- Closes the underside of a robotic mower's hollow front bumper, 78 mm above the lawn. 10,000 a year.
- Datum: the middle of the closed area's rear edge on the seam, x forward, y left, z up, in mm. Both sides are alike.
- Outline to close at the seam, as x, y, radius: (100, 48, 8), (105, 60, 10), (105, 146, 12), (62, 209, 5), (48, 218, 5), (37, 208, 4.5), (82, 142, 30), (79, 92, 12), (0, 60, 8).
- One hand opening goes through the middle of both halves, with corners at (26, ±44) and (71, ±39), radius 8.
- Upper half's bosses, 8.5 mm across, end at z = 1.7, at (93, ±128) and (13, ±48). They take 4.2 mm screws from below.
- Load: pushes of 50 N from ahead, anywhere along the front.
- Room below: 13 mm.
- Grass, stones, wet.

A push of 50 N acts in the plane of this shallow tray, so depth isn't needed for strength. The tray is 5.3 mm deep, which keeps it well off the lawn. Closing the bumper's open side stiffens it between the screws, but doesn't make a true box of it: the seam is dry and only four screws tie it. Past the outer screws, the last 90 mm of each end still twists like an open channel when it is hit there.

PC-ABS takes knocks, and a simple two-part mould forms the tray. Walls are 2.5 mm, the sides lean by 3°, and the lower edge is rounded by about 3 mm so that grass slides under it.

Four short towers sink the screw heads into the underside. Each carries a cup with a lead-in that centres the upper boss, so the two outlines line up without a separate lip. A groove of 0.6 x 0.8 mm along the seam hides what mismatch remains.

Two 6 mm holes at (92, ±90) drain the floor. Without them, water that gets in through the dry seam would stand up to 2.8 mm deep on it, about 40 ml. The ends drain to them past the outer towers, which leave a gap of 2 mm on either side.

The model, in CadQuery:

```python
"""Bumper cover. x runs forward from the mower's rear axle and z up from the lawn, so the brief's datum lies at (501, 0, 78.3)."""

import cadquery as cq
from math import atan, cos, pi, radians, tan

SIDES = (1, -1)  # left, right
THIN = 2.5
DRAFT = 1
BOSS = 8.5
CLEAR = 4.6
SEAT, TOWER_BORE, TOWER_WALL = 3, 9, 2.3  # the sunk seat of a screw's head
REVEAL = (0.6, 0.8)  # depth and height of the shadow groove along a seam
BUMPER = [(601, 48, 8), (606, 60, 10), (606, 146, 12), (563, 209, 5), (549, 218, 5), (538, 208, 4), (583, 142, 30), (580, 92, 12), (501, 60, 8)]
BUMPER_GRIP = [(527, 44, 8), (572, 39, 8)]
BUMPER_LOW = 73
BUMPER_SEAM = 78.3
BUMPER_SCREWS = [(594, 128), (514, 48)]
DRAIN, BUMPER_DRAIN = 6, (593, 90)  # diameter of the floor's drains, and their place on each side


def both_sides(half):
    return [*half, *[(x, -y, r) for x, y, r in reversed(half)]]


def pairs(points):
    """Each point on the left, then on the right."""
    return [(x, side * y) for side in SIDES for x, y in points]


def lean(height, draft):
    return abs(height) * tan(radians(draft))


def corners(points):
    return zip([points[-1], *points[:-1]], points, [*points[1:], points[0]])


def inset(points, by):
    """The outline moved inward, with its radii following."""
    hand = 1 if sum(a[0] * p[1] - p[0] * a[1] for a, p, _ in corners(points)) > 0 else -1
    moved = []
    for a, p, b in corners(points):
        before = cq.Vector(p[0] - a[0], p[1] - a[1]).normalized()
        after = cq.Vector(b[0] - p[0], b[1] - p[1]).normalized()
        shift = (before + after) * (hand * by / (1 + before.dot(after)))
        convex = 1 if before.cross(after).z * hand > 0 else -1
        moved.append((p[0] - shift.y, p[1] + shift.x, p[2] - convex * by))
    return moved


def outline(points, z):
    """A closed wire of lines and corner arcs."""
    path = cq.Workplane("XY", origin=(0, 0, z))
    for i, corner in enumerate(corners(points)):
        r = corner[1][2]
        a, p, b = [cq.Vector(q[0], q[1]) for q in corner]
        half = (p - a).getAngle(b - p) / 2
        back, ahead = (a - p).normalized(), (b - p).normalized()
        start = p + back * (r * tan(half))
        middle = p + (back + ahead).normalized() * (r / cos(half) - r)
        end = p + ahead * (r * tan(half))
        path = path.lineTo(start.x, start.y) if i else path.moveTo(start.x, start.y)
        path = path.threePointArc((middle.x, middle.y), (end.x, end.y))
    return path.close().val()


def prism(points, z0, z1, draft=DRAFT):
    """The outline at z0, narrowing toward z1 by the draft."""
    ends = [outline(points, z0), outline(inset(points, lean(z1 - z0, draft)), z1)]
    return cq.Workplane(obj=cq.Solid.makeLoft(ends, True))


def reveal(points, seam):
    """The step in the rim of a lower half that makes its seam's groove."""
    depth, height = REVEAL
    return prism(inset(points, -2), seam - height, seam + 1, 0).cut(prism(inset(points, depth), seam - height - 1, seam + 2, 0))


def turned(profile):
    """An outline in radius and z, revolved about z."""
    return cq.Workplane("XZ").polyline(profile).close().revolve(360, (0, 0, 0), (0, 1, 0))


def cup(points, rim, bottom, edge, wall=0, draft=DRAFT):
    """A drafted body from its rim to a flat bottom with a rounded edge; with wall, the room inside, open at the rim."""
    taper, edge = lean(bottom - rim, draft), max(edge - wall, 0.6)
    top, floor = rim + (1 if wall else 0), bottom + wall
    slope = atan(taper / (top - floor))
    ends = [outline(inset(points, wall), top), outline(inset(points, wall + taper), floor)]
    body = cq.Workplane(obj=cq.Solid.makeLoft(ends, True))
    # edge is the width of the rounding on the flat bottom
    return body.faces("<Z").edges().fillet(edge * tan(pi / 4 + slope / 2))


def bumper_cover_plan():
    return [(x, y, max(r, 4.5)) for x, y, r in both_sides(BUMPER)]


def bumper_cover_body(wall=0):
    grip = prism(inset(both_sides(BUMPER_GRIP), -wall), BUMPER_SEAM + 2, BUMPER_LOW - 1, -DRAFT)
    return cup(bumper_cover_plan(), BUMPER_SEAM, BUMPER_LOW, 3.2, wall, 3).cut(grip)


def screw_tower(top, foot):
    """A post that sinks a screw's head, with a cup and lead-in on top, which centres the boss of the other half"""
    bore, rim = BOSS / 2 + 0.15, TOWER_BORE / 2 + TOWER_WALL
    return turned([
        (0, foot + 1),
        (rim + lean(top - foot - 1, 0.8), foot + 1),
        (rim, top),
        (rim - 0.05, top + 2.5),
        (bore + 0.9, top + 2.5),
        (bore, top + 1.5),
        (bore, top),
        (0, top),
    ])


def screw_bore(top, foot):
    """The tower's bore from below, and the screw's hole through its seat."""
    seat = top - SEAT
    return turned([
        (0, foot - 1),
        (TOWER_BORE / 2 + lean(seat - foot + 1, 0.8), foot - 1),
        (TOWER_BORE / 2, seat),
        (CLEAR / 2, seat),
        (CLEAR / 2, top + 1),
        (0, top + 1),
    ])


part = bumper_cover_body().cut(bumper_cover_body(THIN)).cut(reveal(bumper_cover_plan(), BUMPER_SEAM))

drains = cq.Workplane("XY", origin=(0, 0, BUMPER_LOW)).pushPoints(pairs([BUMPER_DRAIN])).circle(DRAIN / 2).extrude(THIN)
part = part.cut(drains)

tower = screw_tower(BUMPER_LOW + 7, BUMPER_LOW)
bore = screw_bore(BUMPER_LOW + 7, BUMPER_LOW)
for x, y in pairs(BUMPER_SCREWS):
    part = part.union(tower.translate((x, y, 0))).cut(bore.translate((x, y, 0)))

result = part
```
